In a toy that is both robot and car, this part is the robot's left calf and the left rear quarter of the car's body. Datum: car's centre plane x = 0, x outward, y rearward, z up from the sole; mm.

- The right half meets it at x 0. Its two 2 mm pegs reach 3.2 across, at (y, z) = (11.1, 24.5) and (−5, 6.2), and must be gripped.
- Wheel 32.5 × 10.5 from x 36.3, axis along x at (−8, 38.3). Its 5 mm axle has 3.9 for a bearing, x 31.1 to 35.
- Thigh bar 9.4 × 14, centred on x 20, y 0, enters at z 62 and slides 20. Drawn out, it also tilts 7.5°, its lower end outward. Its 4.9 slot needs a fixed guide at (0, 54.5).
- An inner cover closes it, with 2.2 × 6.5 screws at (0, 54.5), joint at x 20, and (4, 19), joint at x 29.
- The foot turns on a 3 mm pivot at (−7.5, 14), from x 24.5.
- The door's 3 mm pip at (4, 92.75) and the roof's at x 13.2, z 37.35 lock here in car form.
- In car form the left forearm lies inside the door, out to x 37.5, and bolts the door behind a flange of this part.
- Stay inside x 52.
- 100,000 a year.

Most of these neighbours lie along x, so the part is a shell that draws in x, with its posts and bearings standing on the inside. It is injection moulded ABS with walls of 1.5 mm.

The guide for the thigh bar and the upper screw share one place. A single post does both jobs: 4.85 mm at its root, drafted to about 4.7 mm where it runs in the 4.9 mm slot, and cored for the screw.

The wheel has its own well, with a radius of about 19 mm. The bearing behind it is bored 5.25 mm and is 3.5 mm long, which leaves the axle 0.4 mm of float.

Each 2 mm peg of the right half enters a fork of two sprung fingers, 1.5 mm thick and set 1.64 mm apart. A wider fork of the same kind pinches the roof's pip. The door's pip drops into an eyelet of 3.15 mm, which places the door but doesn't grip it. What keeps the door from moving outward is the forearm, 0.2 mm behind a flange whose inner edge stands at x 37.7. These hold the car's body together without a separate latch.

The tail runs down to the floor behind the foot and serves as the robot's heel.

The model, in CadQuery:

```python
"""Left rear half."""

import math
import cadquery as cq

WALL = 1.5
RIB = 1.2
DRAFT = 1
PRELOAD = 0.18                          # how far each sprung face is drawn into what it grips; mouldings stray 0.05 a side
PILOT_D = 1.7
DOWEL_D = 2
HIP = (18.5, 0, 1.5)
SHOULDER = (46.5, 0, 46)
SEAM_DEPTH = 0.45
ROOF_PIP = (13.2, -63.4)
ROOF_PIP_D = 3
DOOR_EDGE = [(-8, -51.9, 3), (2, -59, 8), (10.2, -60.8, 0.8), (11, -57.1, 1)]      # in car form it butts on the rear half, which has the same outline
DOOR_PIP = (4, -54)
DOOR_PIP_D = 3
BAR_X = (-3.2, 6.2)
BAR_Y = 7
BAR_W, BAR_PLAY = BAR_X[1] - BAR_X[0], 0.2
KNEE_DROP, LEG_TRAVEL, KNEE_ROCK = 61, 20, 7.5
SHIN_BOSS_D = 4.85
SHIN_TOP = 62
SHIN_FRONT = -20
SHIN_X = 10
SHIN_SEAM = 20
KNEE_Z = SHIN_TOP - WALL / 2
SHIN_SCREWS, SHIN_SCREWS_X = [(0, 54.5), (4, 19)], (SHIN_SEAM, 29)      # y, z; where each boss meets the cover's
WEDGE_Y = 5.2
WEDGE_L = 18
RECESS_TOP = 42.6
RECESS_X = 24.9
ANKLE = (18.2, -7.5, 14)
FOOT_W = 12.8
TRUNNION_D = 3
TRUNNION_PLAY = 0.25
ANKLE_HALF = FOOT_W / 2 - ANKLE[2] * math.tan(math.radians(0.6))      # the foot's drafted half width at its pivot
REAR_WHEEL = (36.3, -8, 38.3)
WELL_X, WELL_R = 34.8, 19.3
KNEE_BADGE = [(-2, 59.4), (4.6, 59), (9, 51.5), (3.6, 43.6), (-2, 43.2)]      # from the seam, z
REAR_NET = [[(-3, 27.4, 110), (-3, 27.4, 88), (-3, 28.5, 66), (-3, 26, 50), (-3, 15.6, 35), (-3, 16, 4), (-3, 15.8, -3.3), (-3, 6, -0.2), (-3, -27, 1.6)],
            [(14, 26.8, 110), (14, 26.8, 88), (14, 27.9, 66), (14, 25.4, 50), (14, 15.1, 35), (14, 15.4, 5), (14, 15, -2.5), (14, 6, 0.6), (14, -27, 2.4)],
            [(28, 25, 110), (28, 25, 88), (28, 26.4, 66), (28, 24, 50), (28, 15, 35), (28, 14, 16), (28, 10.5, 3.8), (28, -1, 3), (28, -27, 10.5)],
            [(39, 20.5, 110), (39, 20.5, 88), (39, 21.5, 68), (39, 20, 53), (39, 14.6, 38), (39, 12.6, 25), (39, 7.5, 12.5), (39, -3, 10.5), (39, -27, 16)],
            [(44, 11, 110), (44, 11, 90), (44.2, 11.5, 72), (44.4, 12, 58), (44.4, 10, 45), (44.4, 7.5, 33), (44.6, 2.5, 20), (44.8, -8, 14.5), (44.4, -27, 18.5)],
            [(44, -10, 110), (44, -10, 96), (44, -10, 85), (44, -10, 76), (44, -10.3, 68), (44, -11, 62), (44, -14, 56), (44, -19, 52), (43.6, -28, 50)],
            [(42.4, y, z) for y, z in ((-23, 110), (-23, 107), (-23.2, 105), (-23.4, 103), (-23.6, 101), (-24, 99), (-25, 97), (-26.5, 95.5), (-29, 94))]]
CAR_DROP = SHOULDER[2] - HIP[2] + KNEE_DROP - LEG_TRAVEL + KNEE_Z      # from the shoulder to the sole in car form
SEAM_GAP = 0.25
DOOR_SEAT = [(y, z + CAR_DROP, *r) for y, z, *r in [(-40, DOOR_EDGE[0][1]), *DOOR_EDGE, (39.4, -65.5), (39.4, -20), (-40, -20)]]
FLANGE = [(39.5, -30), (39.5, -19), (37.7, -12), (37.7, 10.6), (27.4, 25), (23.8, 30)]
EYELET, EYELET_R, EYELET_PLAY = (DOOR_PIP[0], DOOR_PIP[1] + CAR_DROP), 3.3, 0.15
DECK_EDGE = [(0.1, -12), (0.1, 32, 0.5), (16.7, 32.5, 1), (16.9, 105)]
DECK_TAB_END = [(16, 92.9), (46, 91.3)]      # x, z; the tab lies under the roof
DECK_GROOVES_Z, FUEL_CAP = (20.5, 28.5), (19.6, 25, 71.5, 78.5)
FUEL_CAP_X = 33                         # its upper edge stands square to the draw, so that the deck keeps a blunt rim there
SCOOP, SCOOP_DEPTH = [(-7.5, 100), (-7.5, 77, 14), (3, 65.5, 6), (13, 69, 5), (13.5, 100)], 1
TAIL_LINE = [(-16.5, 10.8), (-13.5, 9.2), (-11.5, 12.5)]
HEEL_LIP = [(-17.5, -12), (-17.5, 3.8), (-10, 3.8), (-10, -12)]      # y, z
DECK_PEG = (11.1, 24.5)
TAIL_PEG = (-5, 6.2)
SEAM_FORK_X, ROOF_FORK_X, ROOF_FORK_Y = (0.15, 6), (11.2, 17.3), 12.4      # from the tip to the root
FORK_T, FORK_W, WEB_T = 1.5, 3.8, 1.1
JOURNAL_L = 3.9
BEARING_D = 5.25
END_FLOAT = 0.2


def spot(axis, u, v, h):
    """The point at height h along an axis; u and v are the other two coordinates, in the order x, y, z."""
    return cq.Vector(*{"x": (h, u, v), "y": (u, h, v), "z": (u, v, h)}[axis])


def slope(degrees):
    return math.tan(math.radians(degrees))


def rect(u0, u1, v0, v1, r=0):
    return [(u0, v0, r), (u1, v0, r), (u1, v1, r), (u0, v1, r)]


def corners(outline, inset):
    """Each corner (u, v, radius) of an outline drawn in by inset: start, middle and end of its round, its centre and its turn."""
    points = [complex(*p[:2]) for p in outline]
    hand = math.copysign(1, sum((a.conjugate() * b).imag for a, b in zip(points, points[1:] + points[:1])))
    found = []
    for k, p in enumerate(points):
        come, go = p - points[k - 1], points[(k + 1) % len(points)] - p
        come, go = come / abs(come), go / abs(go)
        turn = math.atan2((go / come).imag, (go / come).real)
        side = math.copysign(1, turn)
        p += 1j * hand * inset * (come + go) / (1 + math.cos(turn))
        r = outline[k][2] if len(outline[k]) > 2 else 0
        r = max(r - inset * hand * side, 0) if r else 0
        start = p - come * r * math.tan(abs(turn) / 2)
        centre = start + 1j * side * come * r
        found.append((start, centre + (start - centre) * complex(math.cos(turn / 2), math.sin(turn / 2)), p + go * r * math.tan(abs(turn) / 2), centre, turn))
    return found


def tiers(axis, outline, *levels):
    """A solid through copies of an outline, each level a (height, inset): flat flanks and conical corners."""
    deepest = [corners(outline, inset) for _, inset in levels]
    outline = [p if all(abs(ring[k][0] - ring[k][3]) > 0.05 for ring in deepest) else p[:2] for k, p in enumerate(outline)]
    rings = [[(*(spot(axis, p.real, p.imag, h) for p in c[:4]), c[4]) for c in corners(outline, inset)] for h, inset in levels]
    about, faces = spot(axis, 1, 0, 0).cross(spot(axis, 0, 1, 0)), []
    for low, high in zip(rings, rings[1:]):
        for k, (a, b) in enumerate(zip(low, high)):
            flank = cq.Wire.makePolygon([low[k - 1][2], a[0], b[0], high[k - 1][2]], close=True)
            faces.append(cq.Face.makeFromWires(flank))
            if a[0] != a[2]:
                section = cq.Wire.makePolygon([a[3], a[0], b[0], b[3]], close=True)
                sector = cq.Solid.revolve(section, [], abs(math.degrees(a[4])), a[3], a[3] + about * a[4])
                faces += [face for face in sector.Faces() if face.geomType() in ("CONE", "CYLINDER")]
    for ring in (rings[0], rings[-1]):
        edges = []
        for k, c in enumerate(ring):
            edges.append(cq.Edge.makeLine(ring[k - 1][2], c[0]))
            if c[0] != c[2]:
                edges.append(cq.Edge.makeThreePointArc(*c[:3]))
        faces.append(cq.Face.makeFromWires(cq.Wire.assembleEdges(edges)))
    return cq.Workplane(obj=cq.Solid.makeSolid(cq.Shell.makeShell(faces)))


def prism(axis, outline, root, tip, draft=DRAFT, inset=0, true_at=None):
    """An outline extruded from root to tip, narrowing by the draft; it has its drawn size at the root or at true_at."""
    way, true_at = math.copysign(slope(draft), tip - root), root if true_at is None else true_at
    return tiers(axis, outline, *[(h, inset + (h - true_at) * way) for h in (root, tip)])


def turned(centre, profile):
    """A (radius, x) profile revolved about a line along X through centre (y, z)."""
    return (cq.Workplane("XY", origin=(0, *centre))
            .polyline([(x, r) for r, x in profile]).close()
            .revolve(360, (0, 0, 0), (1, 0, 0)))


def post(centre, d, root, tip, draft=0.5):
    """A round boss of diameter d at its root."""
    r = d / 2 - abs(tip - root) * slope(draft)
    return turned(centre, [(0, root), (d / 2, root), (r, tip), (0, tip)])


def pilot(centre, mouth, floor, d=PILOT_D, draft=0.6):
    """A cored hole with a lead-in, of diameter d at half its depth."""
    way, taper = math.copysign(1, floor - mouth), abs(floor - mouth) / 2 * slope(draft)
    r = d / 2 + taper
    return turned(centre, [(0, mouth - way), (r + 0.3, mouth - way), (r + 0.3, mouth), (r, mouth + 0.3 * way), (d / 2 - taper, floor), (0, floor)])


def stripe(path, width):
    """The outline of a line of some width."""
    points = [complex(*p) for p in path]
    ways = [(b - a) / abs(b - a) for a, b in zip(points, points[1:])]
    across = [1j * width * (a + b) / abs(a + b) ** 2 for a, b in zip(ways[:1] + ways, ways + ways[-1:])]
    return [(q.real, q.imag) for q in [p + n for p, n in zip(points, across)] + [p - n for p, n in zip(points, across)][::-1]]


def spline(points, t):
    """The point at t (0 to 1) of the cubic curve with these control points."""
    spans = len(points) - 3
    knots = [0, 0, 0, *range(spans + 1), spans, spans, spans]
    k = max(min(int(t * spans), spans - 1), 0)
    row = list(points[k:k + 4])
    for level in (1, 2, 3):
        for j in range(3, level - 1, -1):
            share = (t * spans - knots[k + j]) / (knots[k + j + 4 - level] - knots[k + j])
            row[j] = tuple(a + (b - a) * share for a, b in zip(row[j - 1], row[j]))
    return row[3]


def rear_skin(depth):
    """All that lies behind the sculpted surface, taken depth below it; inward is the way that the core draws out."""
    inward, step = cq.Vector(-1, 0, 0), 1e-4
    rows, columns = 5 * len(REAR_NET), 4 * len(REAR_NET[0])
    grid = []
    for i in range(rows + 1):
        here, on = ([spline(column, i / rows + d) for column in zip(*REAR_NET)] for d in (0, step))
        grid.append([])
        for j in range(columns + 1):
            p = cq.Vector(spline(here, j / columns))
            along = (cq.Vector(spline(on, j / columns)) - p).normalized()
            across = (cq.Vector(spline(here, j / columns + step)) - p).normalized()
            normal = along.cross(across).normalized()
            grid[-1].append(p + normal * (math.copysign(1, normal.dot(inward)) * depth))
    return cq.Workplane(obj=cq.Solid.extrudeLinear(cq.Face.makeSplineApprox(grid, tol=0.02, minDeg=3), inward * 120))


def knee_badge():
    """The rear half's share of the hexagon on the shin."""
    outline = [(SHIN_SEAM + u, z) for u, z in KNEE_BADGE]
    steps = tiers("y", outline, (SHIN_FRONT + 0.5, -0.6), (SHIN_FRONT - 0.4, 0.3)).union(tiers("y", outline, (SHIN_FRONT - 0.3, 1.1), (SHIN_FRONT - 1, 1.7)))
    return steps.intersect(prism("x", rect(SHIN_FRONT - 1, 0, 30, 70), SHIN_SEAM, SHIN_SEAM + 12))


def bar_opening():
    """The bar's way through the top of the rear half; it lets the shin rock sideways."""
    end = SHIN_SEAM + BAR_W / 2
    return prism("x", rect(-BAR_Y - 0.15, BAR_Y + 0.15, SHIN_TOP - WALL - 0.3, SHIN_TOP + 1), SHIN_SEAM - 1, end + BAR_PLAY, 0.5, 0, end)


def wheel_well(grow=0):
    y, z = REAR_WHEEL[1:]
    outline = [(-45, z - WELL_R - 0.6), (y + WELL_R, z - WELL_R + 0.3, WELL_R - 0.6), (y + WELL_R, z + WELL_R - 0.3, WELL_R - 0.6), (-45, z + WELL_R + 0.6)]
    return prism("x", outline, 60, WELL_X - grow, 2, -grow, WELL_X)


def underside(depth):
    return prism("x", rect(SHIN_FRONT + depth, 60, -30, 130), -10, 60, DRAFT, 0, SHIN_SEAM)


def rear_bounds():
    """What the centre seam, the deck's edge and the openings of the underside leave of the rear half's skin."""
    bounds = prism("y", DECK_EDGE + [(70, DECK_EDGE[-1][1]), (70, -12)], -50, 50, 0)
    opening = [(-5, -20), (RECESS_X, -20), (RECESS_X, RECESS_TOP), (SHIN_SEAM, RECESS_TOP + 0.1), (SHIN_SEAM, SHIN_TOP), (40.3, SHIN_TOP + (40.3 - SHIN_SEAM) * slope(0.5)), (40.3, 120), (-5, 120)]
    return bounds.cut(prism("y", opening, -60, 0, 0).intersect(prism("x", rect(-70, ANKLE[1] - 3.55, -30, 130), -6, 45, 0.6, 0, RECESS_X)))


def door_room(depth=0):
    """Where the door lies in car form, and depth more below it."""
    return prism("x", DOOR_SEAT, 75, 20, DRAFT, -SEAM_GAP - depth, 39.5).intersect(prism("z", FLANGE + [(75, 30), (75, -30)], 70, 130, 0))


def past_deck_tab():
    return prism("y", DECK_TAB_END + [(46, 120), (16, 120)], 15, 40, 0)


def fork(gap, tip, root):
    """Two fingers along X at +Z and -Z of the origin, free from tip to root; from there on, thin webs tie them to the skin at +Y."""
    fingers, (w, t, web), grown = cq.Workplane(), (size / 2 for size in (FORK_W, FORK_T, WEB_T)), (tip + 3 - 44) * slope(0.5)
    for s in (-1, 1):
        section = [(y, z + s * (gap + FORK_T) / 2) for y, z in ((-w, -t), (w - 0.8, -t), (w, -web), (w, web), (w - 0.8, t), (-w, t))]
        tie = [(y, z + s * (gap + FORK_T) / 2) for y, z, _ in rect(0, 6, -web, web)]
        fingers.add(tiers("x", section, (tip, 0.3), (tip + 0.5, 0.02), (44, grown)).union(prism("x", tie, 44, root, 0.5, 0.05, root)))
    return fingers


outer, middle, inner = rear_skin(0), rear_skin(WALL / 2), rear_skin(WALL)


def under_skin(pieces):
    """Bosses and ribs, cut off where they meet the skin or the wheel well."""
    trimmed, well = cq.Workplane(), wheel_well(WALL / 2)
    for piece in pieces:
        trimmed.add(piece.cut(well).intersect(middle))
    return trimmed


y, z = REAR_WHEEL[1:]
guide, journal, ankle = SHIN_SEAM + (BAR_W + BAR_PLAY) / 2, WELL_X - JOURNAL_L + 2 * END_FLOAT, ANKLE[0] + ANKLE_HALF

rear = (rear_bounds()
        .union(prism("x", HEEL_LIP, SHIN_X + WALL - 0.2, DECK_EDGE[0][0]))
        .union(door_room(WALL))
        .intersect(underside(0))
        .intersect(outer))
behind_scoop = prism("x", SCOOP, 60, 30, DRAFT, -WALL, 42).cut(rear_skin(WALL + SCOOP_DEPTH))
core = underside(WALL).cut(wheel_well(WALL)).intersect(inner).cut(behind_scoop).cut(door_room(WALL))
rear = rear.cut(core).cut(wheel_well()).cut(door_room()).cut(past_deck_tab())
rear = rear.cut(prism("x", SCOOP, 60, 30, 10, 0, 42).cut(rear_skin(SCOOP_DEPTH)))

marks = [prism("x", rect(8, 20, at - 0.35, at + 0.35), 45, -1, 0.3, 0, 30) for at in DECK_GROOVES_Z]
marks += [prism("x", rect(*FUEL_CAP, 1.5), 45, FUEL_CAP_X, DRAFT, 0, 35), prism("x", stripe(TAIL_LINE, 0.8), 45, 26, 0.5, 0, 32)]
below_marks = rear_skin(SEAM_DEPTH)
for mark in marks:
    rear = rear.cut(mark.cut(below_marks))

(ey, ez), r = EYELET, EYELET_R
eyelet = prism("x", [(ey - r - 0.6, ez - 9), (ey + r + 0.6, ez - 9), (ey + r - 0.2, ez + r, r - 0.3), (ey - r + 0.2, ez + r, r - 0.3)], FLANGE[2][0], FLANGE[2][0] + RIB, 3)
rear = rear.union(eyelet.intersect(door_room(WALL / 2)).cut(pilot(EYELET, FLANGE[2][0] + RIB, 36, DOOR_PIP_D + EYELET_PLAY, 0)))

top = prism("x", rect(SHIN_FRONT + 1, 30, SHIN_TOP - WALL, SHIN_TOP), 46, SHIN_SEAM, 0.5, 0, SHIN_SEAM)
inside = [top.cut(bar_opening()),       # bosses and guides
          *[post(at, SHIN_BOSS_D, root, end) for at, root, end in zip(SHIN_SCREWS, (WELL_X - 1, 44), SHIN_SCREWS_X)],
          post((y, z), BEARING_D + 2 * WALL, WELL_X - 1, journal, 2),
          post(ANKLE[1:], TRUNNION_D + 2 * WALL, 44, ankle),
          prism("x", rect(ANKLE[1] - 2.2, ANKLE[1] + 2.2, ANKLE[2] + 1.7, z - WELL_R), 44, WELL_X - WALL + 0.2)]
wedge = [(guide, KNEE_Z), (guide + WEDGE_L * slope(KNEE_ROCK), KNEE_Z - WEDGE_L), (45, KNEE_Z - WEDGE_L - 1), (45, KNEE_Z)]
inside += [prism("y", wedge, -10, 10, 0).intersect(prism("x", rect(s * WEDGE_Y - 0.5, s * WEDGE_Y + 0.5, 30, 70), 45, 20, 0.5, 0, guide)) for s in (-1, 1)]
inside.append(fork(ROOF_PIP_D - 2 * PRELOAD, *ROOF_FORK_X).translate((0, ROOF_FORK_Y, ROOF_PIP[1] - SHOULDER[2] + CAR_DROP)))
rear = rear.union(under_skin(inside)).union(knee_badge())

holes = [pilot(SHIN_SCREWS[0], SHIN_SCREWS_X[0], WELL_X - WALL), pilot(SHIN_SCREWS[1], SHIN_SCREWS_X[1], 41), pilot(ANKLE[1:], ankle, 41, TRUNNION_D + TRUNNION_PLAY - 0.15, 0.5)]
for hole in holes:
    rear = rear.cut(hole.intersect(inner))
rear = rear.cut(pilot((y, z), journal, 36, BEARING_D, 0))

# the peg under the deck is held lengthwise, the one in the tail upright
seam_fork = fork(DOWEL_D - 2 * PRELOAD, *SEAM_FORK_X)
rear = rear.union(under_skin([seam_fork.translate((0, *DECK_PEG)),
                              seam_fork.rotate((0, 0, 0), (1, 0, 0), -90).translate((0, *TAIL_PEG))]))

result = rear
```
